Two small wheels press the edges of a carrier tape up against a rubber feed roller. Each runs on a sprung lever beside the track. y is measured outward from the edge of a wide tape.

- Bearing: 685, 5 x 11 x 5 mm, at y -2.3 to 2.7; its inner ring is 6.9 mm across.
- Axle: its head, 6.7 mm across and 0.5 mm thick, lies on the bearing's track side. The lever's face is at y 2.9.
- The tape's underside passes 8 mm above the axle's axis.
- Ledges carry the tape's outer 2.8 mm elsewhere in the track, and the wheel should support it as far in. On narrow tapes the front edge lies at y -2.1.
- Each wheel presses with 20 N; the tape moves at up to 150 mm/s.
- 300 wheels a year, for use in a clean, heated room.

What decides this wheel is how far its tread reaches under the tape. The bearing ends at y -2.3, which would leave only 0.2 mm under the front edge of a narrow tape. So the wheel runs on 0.5 mm past the bearing, to y -2.8, level with the ledges. Its edges are broken by only 0.1 mm, which leaves 0.6 mm of tread on that tape.

The extra 0.5 mm is also a lip, with a 9.5 mm bore. It stops the bearing's outer ring as it is pushed in from the lever's side, and leaves 1.4 mm round the axle's head.

The tread is 16 mm across, as the axis lies 8 mm under the tape. The bearing seat is 11.02 mm, a slide fit for retaining compound, because pressing could squeeze so small a bearing. A wall of 2.5 mm remains round it.

The wheel is turned from 303, which needs no coating on tread or seat.

CAD program (FreeCAD, mm):

```python
"""Nip wheel. z runs outward along its axis, as y does; z = 0 is the bearing's track side, at y -2.3."""

import FreeCAD as App
import Part
from FreeCAD import Vector

BEARING_685 = (5, 11, 5, 6.9)
BEARING_PLAY = 0.02
LEAD_IN = 0.4
NIP_HEAD_T = 0.5
NIP_WHEEL_D, NIP_LIP_BORE, NIP_EDGE = 16, 9.5, 0.1


def make_nip_wheel():
    """Its tread reaches as far under the tape as the ledge does, and so bears on a narrow tape's front flange too."""
    _, outside, width, _ = BEARING_685
    wheel_r = NIP_WHEEL_D / 2
    bore_r = NIP_LIP_BORE / 2
    seat_r = (outside + BEARING_PLAY) / 2
    rim = [
        (bore_r, -NIP_HEAD_T),
        (bore_r, 0),
        (seat_r, 0),
        (seat_r, width - LEAD_IN),
        (seat_r + LEAD_IN, width),
        (wheel_r - NIP_EDGE, width),
        (wheel_r, width - NIP_EDGE),
        (wheel_r, -NIP_HEAD_T + NIP_EDGE),
        (wheel_r - NIP_EDGE, -NIP_HEAD_T),
    ]
    points = [Vector(r, 0, z) for r, z in rim]
    profile = Part.Face(Part.makePolygon(points + points[:1]))
    return profile.revolve(Vector(0, 0, 0), Vector(0, 0, 1), 360)


result = make_nip_wheel()
Part.show(result)
```
